Torque of 56 Nm and a bending moment of 590 Nm have to pass from a driven spindle into a film winding shaft, through a part that also ends the row of slipping rings on that shaft. Measured back from the spindle's face, the shaft is 60.08 mm across up to 67.3 mm, and the last ring ends at 67.5 mm; its outer band, 71.2 mm across the flats inside, must stay free to turn. The spindle is 125 mm across, with six M10 threads on a 100 mm circle, the shaft's end centres itself in it, cores have a 76.2 mm bore, and the yearly number is 120, for dry indoor use.

The joint turns under a bending load, so it mustn't have any play. The flange is turned from C45 and shrunk on the shaft: its 60 mm bore is 0.08 mm smaller than the seat. That gives about 57 MPa of pressure, and with a friction of 0.12 a grip of 57 × π × 60 × 66 × 0.12 × 30 = 2.6 kNm, far above 56 Nm. No key has to weaken the shaft.

Bore and spindle face are cut in one chucking, so that the shaft runs true. The 590 Nm puts 2 × 590 / (6 × 0.05) = 3.9 kN on the most loaded M10 screw. The screw heads sink into 10 mm counterbores, which leave 8 mm under them.

The hub is 78 mm across, so a core pushed too far stops against it. Its last 2 mm narrow to 66 mm. They back the inner ring with 0.2 mm of play and stay clear of the outer band.

CAD program (FreeCAD, mm):

```python
"""Drive flange."""

import math

import FreeCAD as App
import Part
from FreeCAD import Vector


def polar(r, angle, z=0):
    return Vector(r * math.cos(math.radians(angle)), r * math.sin(math.radians(angle)), z)


def circle_of(d, count, z=0):
    return [polar(d / 2, k * 360 / count, z) for k in range(count)]


end_play = 0.2
ring_w = 25
ring_count = 53
ring_land_d = 67
rings_end = ring_w * ring_count / 2
body_d = 60
hub_d, hub_face, hub_t, hub_circle = 125, 730, 18, 100


def make_drive_flange():
    """Its nose backs the inner rings and leaves the last outer ring free."""
    nose = rings_end + end_play - hub_face
    nose_r = (ring_land_d - 1) / 2
    bore_r = body_d / 2
    edge = lead = 0.5  # the chamfers at both ends of the outside and of the bore

    # The half section (radius, z)
    section = [
        (nose_r - edge, nose),
        (nose_r, nose + edge),
        (nose_r, nose + 2),
        (78 / 2, nose + 2),
        (78 / 2, -hub_t),
        (hub_d / 2, -hub_t),
        (hub_d / 2, -edge),
        (hub_d / 2 - edge, 0),
        (bore_r + lead, 0),
        (bore_r, -lead),
        (bore_r, nose + lead),
        (bore_r + lead, nose),
    ]
    points = [Vector(r, 0, z) for r, z in section]
    profile = Part.Face(Part.makePolygon(points + points[:1]))
    flange = profile.revolve(Vector(0, 0, 0), Vector(0, 0, 1), 360)

    spots = circle_of(hub_circle, 6, -hub_t)
    flange = flange.cut([Part.makeCylinder(11 / 2, hub_t, p) for p in spots])
    flange = flange.cut([Part.makeCylinder(17.5 / 2, hub_t - 8, p) for p in spots])
    return flange.removeSplitter()


result = make_drive_flange()
Part.show(result)
```
